Each pole of this 40.5 kV breaker has an epoxy cap that is lowered over the housing's neck and stands on a flat collar. The open seam between them would let a flashover run from the live head to the next pole; neighbouring caps are only 100 mm apart. Close it for a 185 kV impulse.

Heights start at the collar. The neck is 150 × 230 mm with 25 mm corners, and bulges at mid-length to a circle of 176 mm, blended with 30 mm radii. It ends at 30 mm, where the live terminal sits. Inside, the cap's skirt measures 190 × 250 mm at the collar, with 15 mm corners, and narrows upward by 0.5° a side. The gap is thus 7 mm wide beside the bulge and up to 26 mm at the corners.

The cap comes off for service. The terminal warms the place; the room is at -25 to +40 °C. Quantity: 900 a year.

Air left anywhere round the neck would be the path for a flashover, so the seal fills the whole gap as one closed ring and presses on both walls. Silicone insulates, bears the terminal's warmth and stays elastic at -25 °C.

The ring follows both outlines with 0.9 mm of squeeze on each face: 191.8 × 251.8 mm outside, and inside the neck's shape made 0.9 mm smaller all round. In the 7 mm gap beside the bulge that compresses it by 1.8 / 8.8 = 20%, and in the 26 mm gap at the corners by 6%, so it presses everywhere.

It is 20 mm high, which gives long contact faces. Silicone keeps its volume, so beside the bulge the squeeze raises it to about 20 × 8.8 / 7 = 25 mm, which still ends 5 mm below the terminal. The outer top edge has a 3 mm chamfer. The neck has already pushed the ring outward by 0.9 mm when the cap comes down, so the ring stands 1.8 mm proud of the skirt on each side. With a 1.5 mm chamfer, the descending rim would land 0.3 mm inside the chamfer's upper edge and could roll the seal down; 3 mm clears the rim by 1.2 mm.

It is pressed in a mould that parts at the underside, so no flash lies on a sealing face.

The part in build123d (millimetres):

```python
"""Cap seal."""

from math import cos, radians, sin
from build123d import *

def polar(r, angle, centre=(0, 0)):
    return (centre[0] + r * cos(radians(angle)), centre[1] + r * sin(radians(angle)))


def ring(r, count, start=0, centre=(0, 0)):
    return [polar(r, start + k * 360 / count, centre) for k in range(count)]


POLE_BODY = (150, 230, 25)
POLE_BULGE = 176
POLE_CAP, CAP_WALL = (200, 260, 20), 5
SEAL_H, SEAL_SQUEEZE = 20, 0.9  # the cap's seal, on each side


def rect(w, h, r=0, at=(0, 0), turn=0):
    with BuildSketch() as s:
        with Locations(at):
            RectangleRounded(w, h, r, rotation=turn) if r else Rectangle(w, h, rotation=turn)
    return s.sketch


def discs(d, *centres):
    with BuildSketch() as s:
        with Locations(*(centres or [(0, 0)])):
            Circle(d / 2)
    return s.sketch


def blended(r, *shapes):
    """Overlapping outlines as one, with its inside corners rounded."""
    with BuildSketch() as s:
        add(shapes)
        face = s.face()
        inside = lambda v: sum(face.is_inside(c) for c in ring(0.1, 72, 1, (v.X, v.Y))) > 37
        fillet(s.vertices().filter_by(inside), r)
    return s.sketch


def widened(sketch, by):
    with BuildSketch() as s:
        add(sketch)
        offset(amount=by)
    return s.sketch


SKETCH_PLANES = {"X": (Plane.YZ, Vector(1, 0, 0)), "Y": (Plane.XZ, Vector(0, 1, 0)), "Z": (Plane.XY, Vector(0, 0, 1))}


def pad(sketch, start, end, along="Z", mode=Mode.ADD):
    """Extrudes between two coordinates. The sketch's (u, v) are (y, z) along X, (x, z) along Y and (x, y) along Z."""
    plane, way = SKETCH_PLANES[along]
    extrude(Pos(way * start) * (plane * sketch), end - start, dir=way, mode=mode)


def pocket(sketch, start, end, along="Z"):
    pad(sketch, start, end, along, Mode.SUBTRACT)


def pole_section():
    return blended(30, rect(*POLE_BODY), discs(POLE_BULGE))


with BuildPart() as p:
    pad(widened(rect(*POLE_CAP), SEAL_SQUEEZE - CAP_WALL), 0, SEAL_H)
    chamfer(p.edges().group_by(Axis.Z)[-1], 3)  # leads the cap's rim over the ring, which on the neck stands proud by twice the squeeze
    pocket(widened(pole_section(), -SEAL_SQUEEZE), 0, SEAL_H)

result = p.part
```
